A servo in a robot arm's turret moves the forearm through this crank and a push rod. Measure from the shoulder axis, x along the crank, y toward the servo. The crank turns on a 4 mm steel pin. The neighbouring link's face is at y = 10.5; its edge stays over 24 mm from the rod's pivot, so nut and screw may stand past that face there. The servo's horn has its inner face at y = 16.9; it is 2 mm thick, tapers from 4.2 to 2.2 mm radius over 16.8 mm and has a small screw hole at 14 mm.

The turret's cheek stands at y = 22.3 and ends about 36 mm along the crank. The rod pivots at x = 57 on an M4 screw and fills y = 16.5 to 22; it swings on the -z side, between 28 and 146 degrees from the crank's outward line. The servo stalls at 1.08 N m, which can put 40 N in the rod. Make 300 a year, for indoor use.

The crank must lie inside the cheek near the shoulder, yet grip the rod from both sides further out. So its outer face lies at y = 19.5 as far as 34 mm, then ramps out to 26.5 at 42 mm, past the cheek.

The rod runs in a fork with 0.3 mm of play a side, so its 40 N doesn't tilt the screw as a one-sided pivot would. The rod's middle still lies 4.1 mm outside that of the crank's shank, but the 164 N mm that this makes bends the 14.7 x 8.7 mm section with only about 0.9 MPa. The prongs are 5.4 and 4.2 mm thick. One side of the fork's throat is sloped, where the rod lies at one end of its swing. There the outer prong's root thins to about 0.6 mm at the crank's edge; the other 11 mm of its width keep the whole 4.2 mm. The inner prong has a pocket that keeps the screw's nut from turning.

At the shoulder a hub of 12.5 mm radius, stepped out to 14.5 below the horn, surrounds the horn's root. The horn sits in a pocket with 0.05 mm of play and a lead-in, and its screw has a pilot at 14 mm. PLA, printed on the inner face with the pocket up; the pivots are reamed to 4.03 mm.

CAD program (CadQuery, mm):

```python
"""Crank."""

import math
import cadquery as cq

CRANK_LENGTH = 57  # from the shoulder axis to the rod's pivot
PLAY = 0.3  # between printed faces that slide
PIVOT_BORE = 4.03
LEAD_IN = 0.4
NUT_PLAY = 0.25  # across the flats of a pocket
EDGE = 1.2  # chamfer or round on the links' edges
NUT = {3: (5.5, 2.4, 4), 4: (7, 3.2, 5), 6: (10, 5.2, 7)}
SERVO_UP = 10
SERVO_EAR_T = 2.5
SERVO_COLLAR = SERVO_UP + 1.6
SERVO_TIP = SERVO_COLLAR + 3.8
HORN_TOP = SERVO_TIP + 1.2
HORN_HUB_R, HORN_TIP_R, HORN_REACH = 4.2, 2.2, 16.8
HORN_SCREW_X = 14  # the hole that takes the arm horn's screw
HORN_PLAY = 0.05
SEAT_Y = 31
ARM_LEFT = 10.5
HUB_Y = 19.5  # the crank's outer face, as far as the ramp
STRAIGHT_ROD_Y = (16.5, 22)
CLEVIS_Y = (ARM_LEFT + PLAY, 26.5)
CRANK_RAMP = (34, 42)  # it clears the turret's cheek, and the outer prong has its whole thickness at the square part of the fork's throat; the sloped side cuts back into the ramp
CLEVIS_NUT_Y = CLEVIS_Y[0] + 2.9


def side(y, x=0):
    """The workplane at y, with x and z as its axes; a positive extrusion runs toward -y."""
    return cq.Workplane("XZ", origin=(x, y, 0))


def contour(plane, length, r0, r1):
    """The outline that a taut band makes round two circles, r0 at the origin and r1 at length along x."""
    c = (r0 - r1) / length
    s = math.sqrt(1 - c * c)
    return (
        plane.moveTo(r0 * c, -r0 * s)
        .lineTo(length + r1 * c, -r1 * s)
        .threePointArc((length + r1, 0), (length + r1 * c, r1 * s))
        .lineTo(r0 * c, r0 * s)
        .threePointArc((-r0, 0), (r0 * c, -r0 * s))
        .close()
    )


def bore(x, y0, y1):
    """A pivot's bore from y0 to y1, with a lead-in at each mouth."""
    r = PIVOT_BORE / 2
    return (
        cq.Workplane("XY", origin=(x, 0, 0))
        .polyline([(0, y0), (r + LEAD_IN, y0), (r, y0 + LEAD_IN), (r, y1 - LEAD_IN), (r + LEAD_IN, y1), (0, y1)])
        .close()
        .revolve(360, (0, 0, 0), (0, 1, 0))
    )


HORN_Y = SEAT_Y + SERVO_EAR_T - HORN_TOP  # floor of the horn pockets


def horn_outline(plane, by):
    return contour(plane, HORN_REACH, HORN_HUB_R + by, HORN_TIP_R + by)


inner, outer = CLEVIS_Y
crank = contour(side(outer), CRANK_LENGTH, 9, 6.2).extrude(outer - inner)
ramp = (
    cq.Workplane("XY", origin=(0, 0, -20))
    .polyline([(-20, HUB_Y), (CRANK_RAMP[0], HUB_Y), (CRANK_RAMP[1], outer), (-20, outer)])
    .close()
    .extrude(40)
)
crank = crank.cut(ramp)

flange = side(HUB_Y - 2.5).circle(14.5).extrude(HUB_Y - 2.5 - inner).faces(">Y").edges().fillet(EDGE)
hub = side(HUB_Y).circle(12.5).extrude(HUB_Y - inner).faces(">Y").edges().fillet(EDGE)
crank = crank.union(flange.union(hub))

# the fork's throat slopes on one side, where the rod lies when the arm is stretched out
throat = (
    side(STRAIGHT_ROD_Y[1] + PLAY, CRANK_LENGTH)
    .polyline([(10, -10), (10, 10), (-14, 10), (-14, -4.2), (-24, -10)])
    .close()
    .extrude(STRAIGHT_ROD_Y[1] - STRAIGHT_ROD_Y[0] + 2 * PLAY)
)
crank = crank.cut(throat)

# The pocket of the arm horn, with a lead-in, and the pilot of its screw through to the face at inner
horn_pocket = horn_outline(side(HUB_Y), HORN_PLAY).extrude(HUB_Y - HORN_Y)
mouth = horn_outline(side(HUB_Y + LEAD_IN), HORN_PLAY + 2 * LEAD_IN).workplane(offset=2 * LEAD_IN)
mouth = horn_outline(mouth, HORN_PLAY).loft(combine=True)
pilot = side(HORN_Y, HORN_SCREW_X).circle(0.65).extrude(HORN_Y - inner)
crank = crank.cut(horn_pocket).cut(mouth).cut(pilot)
crank = crank.cut(bore(0, inner, HORN_Y))

# Bore and nut pocket of the fork round the straight rod
nut_pocket = (
    side(CLEVIS_NUT_Y, CRANK_LENGTH)
    .polygon(6, 2 * (NUT[4][0] + NUT_PLAY) / math.sqrt(3))
    .extrude(CLEVIS_NUT_Y - CLEVIS_Y[0] + 4)
)
crank = (
    crank.cut(nut_pocket)
    .cut(bore(CRANK_LENGTH, CLEVIS_NUT_Y, STRAIGHT_ROD_Y[0] - PLAY))
    .cut(bore(CRANK_LENGTH, STRAIGHT_ROD_Y[1] + PLAY, CLEVIS_Y[1]))
)

result = crank
```
